- Purpose: close one stator slot toward the rotor, and keep apart the two coils that share it. They belong to different phases of a 220 V motor.
- Sizes are radii from the motor's axis. The slot's insulating liner is 69 long. Inside, it runs from 39.3 to 53.75 and is 8.6 wide at the narrow end, widening outward.
- The liner has two lips at its narrow end, with a gap of 3 between them that opens to the rotor.
- Nearest wire at radius 41.1. The free lane between the coils is 3.6 wide.
- It goes in lengthwise, after the coils are in place.
- Winding at about 126 °C; varnish is applied afterwards.
- Twelve to a motor, 60,000 a year.

Two jobs in one slot lead to a T. The flange, 8.2 wide and 1 thick, laps both lips and covers the 3 mm gap. It ends at radius 40.3, short of the first wire. The web stands in the free lane and reaches to 0.15 mm from the liner's floor, so the coils cannot touch.

At 60,000 a year moulding is the cheap way to a T this thin. Glass-filled PA6 keeps the long web stiff enough to push in. The web is 0.9 thick at its tip and grows by 0.6° a side toward the flange, so that it leaves the mould; at its root it is still under 1.2, well inside the lane.

The flange is 75 long, 3 mm past the liner at each end. The web is 73 long and stands 2 mm past the liner at each end, which lengthens the path between the phases. The flange's corners are cut by 2 mm, so it finds its way in.

The model, in FreeCAD:

```python
"""Slot wedge. A T: its flange laps the liner's lips, and its web stands in the free lane between the coils and parts the slot's two phases.
Z = 0 is the flange's face on the lips, at radius 39.3 from the motor's axis; Z points outward, and Y runs parallel to the axis."""

import math

import FreeCAD as App
import Part
from FreeCAD import Vector

SHEET_T = 0.5
SHEETS = 126
STACK_L = SHEET_T * SHEETS
SLOT_TOP = 38.8
SLOT_FLOOR = 54.25
LINER_T = 0.5
CUFF = 3  # IEC 60664 asks 2.5 of creepage from the wire to the iron
LINER_L = STACK_L + 2 * CUFF
WEDGE_T, WEDGE_W, WEDGE_L, WEB_T, WEB_PLAY = 1, 8.2, LINER_L + 6, 0.9, 0.15


def rounded_rectangle(width, length, radius, z):
    x, y = width / 2, length / 2
    a, b = x - radius, y - radius
    d = radius * math.sqrt(0.5)
    return Part.Wire([
        Part.LineSegment(Vector(-a, -y, z), Vector(a, -y, z)).toShape(),
        Part.Arc(Vector(a, -y, z), Vector(a + d, -b - d, z), Vector(x, -b, z)).toShape(),
        Part.LineSegment(Vector(x, -b, z), Vector(x, b, z)).toShape(),
        Part.Arc(Vector(x, b, z), Vector(a + d, b + d, z), Vector(a, y, z)).toShape(),
        Part.LineSegment(Vector(a, y, z), Vector(-a, y, z)).toShape(),
        Part.Arc(Vector(-a, y, z), Vector(-a - d, b + d, z), Vector(-x, b, z)).toShape(),
        Part.LineSegment(Vector(-x, b, z), Vector(-x, -b, z)).toShape(),
        Part.Arc(Vector(-x, -b, z), Vector(-a - d, -b - d, z), Vector(-a, -y, z)).toShape(),
    ])


height = SLOT_FLOOR - SLOT_TOP - 2 * LINER_T - WEB_PLAY

x, y, c = WEDGE_W / 2, WEDGE_L / 2, 2
outline = Part.makePolygon([
    Vector(-x + c, -y, 0),
    Vector(x - c, -y, 0),
    Vector(x, -y + c, 0),
    Vector(x, y - c, 0),
    Vector(x - c, y, 0),
    Vector(-x + c, y, 0),
    Vector(-x, y - c, 0),
    Vector(-x, -y + c, 0),
    Vector(-x + c, -y, 0),
])
flange = Part.Face(outline).extrude(Vector(0, 0, WEDGE_T))

# The web widens by 0.6 degrees a side towards the flange
flare = (height - WEDGE_T) * math.tan(math.radians(0.6))
root = rounded_rectangle(WEB_T + 2 * flare, WEDGE_L - 2 + 2 * flare, WEB_T / 3 + flare, WEDGE_T)
tip = rounded_rectangle(WEB_T, WEDGE_L - 2, WEB_T / 3, height)
web = Part.makeLoft([root, tip], True, True)

result = flange.fuse(web).removeSplitter()
Part.show(result)
```
